Grip for the hand screws of a laboratory stand clamp. Each screw presses a rod into a vee, and users loosen it to move the outlet.

- Screw: a standard M5 × 20 hexagon bolt, head 8 mm across flats and 3.5 mm high. The grip must never turn or pull off it.
- When tight, the underside of the bolt's head stands 9 mm or more from the clamp's body; the grip must not touch the body.
- Tightening torque up to 1 Nm by gloved fingers, without a tool.
- It should be easy to spot on the bench.
- Wiped with 70% ethanol.
- Two in each stand, 6,000 a year.

Moulding the grip round the bolt's head fixes it for good, with no glue or second screw. PA6 is tough and can be coloured red right through.

The body is 15 mm across and 25 mm long. Six ribs bring it to about 17 mm, so 1 Nm needs some 60 N along the rim from finger and thumb each, which is a firm twist. The plastic wraps the head on all sides and reaches 2 mm under it, which stops it pulling off and leaves 7 mm to the clamp's body. The hexagon's faces take the torque at about 13 MPa on average.

A solid grip would sink and cool slowly. A 10.2 mm hollow from the outer end leaves a wall of 2 to 2.6 mm and 2 mm over the bolt's head. The ribs and the hollow taper by 1° to 1.5° and draw the same way, so the mould needs no slides.

The model, in build123d:

```python
"""Clamp knob. Moulded round the head of a hexagon bolt, which stands on z = 0."""

from build123d import *

CUT = Mode.SUBTRACT
ADD = Mode.ADD
DOWN = (Align.CENTER, Align.CENTER, Align.MAX)
DRAFT = 0.6
GRIP_D, GRIP_L, GRIP_FLOOR, BOLT_L = 15, 25, 2, 20


def prism(outline, z0, z1, mode=ADD, taper=DRAFT, on=Plane.XY):
    """An outline at z0, drawn out to z1; it narrows on the way by its draft."""
    way, solids = Vector(0, 0, z1 - z0), []
    for face in outline.faces():
        solid = Solid.extrude(face, way)
        if taper:
            solid = solid.draft(solid.faces().filter_by(lambda f: abs(f.normal_at().Z) < 0.5), Plane((0, 0, 0), z_dir=way), taper)
        solids.append(on.offset(z0) * solid)
    add(solids, mode=mode)


def pins(places, d, z0, z1, mode=ADD, taper=DRAFT, on=Plane.XY):
    """Round bosses or holes, d across at z0."""
    with BuildSketch() as circles:
        with Locations(*places):
            Circle(d / 2)
    prism(circles.sketch, z0, z1, mode, taper, on)


def make_clamp_bolt():
    return make_hexagon(8, 3.5, 0, (5, BOLT_L))


def make_hexagon(across, height, bore=0, shank=(0, 0)):
    """A nut, bolt or spacer."""
    with BuildPart() as part:
        with BuildSketch():
            RegularPolygon(across / 2, 6, major_radius=False)
        extrude(amount=height)
        if shank[0]:
            Cylinder(shank[0] / 2, shank[1], align=DOWN)
        if bore:
            pins([(0, 0)], bore, height, max(height - 12, 0), CUT, 0)
    return part.part


end = GRIP_L - GRIP_FLOOR
with BuildPart() as knob:
    pins([(0, 0)], GRIP_D, -GRIP_FLOOR, end, taper=1)
    pins([p.position for p in PolarLocations(GRIP_D / 2 - 0.6, 6, 0).local_locations], 3.4, -GRIP_FLOOR, end - 1, taper=1.5)
    pins([(0, 0)], 10.2, end, 3.5 + GRIP_FLOOR, CUT, 1)
    add(make_clamp_bolt(), mode=CUT)

result = knob.part
```
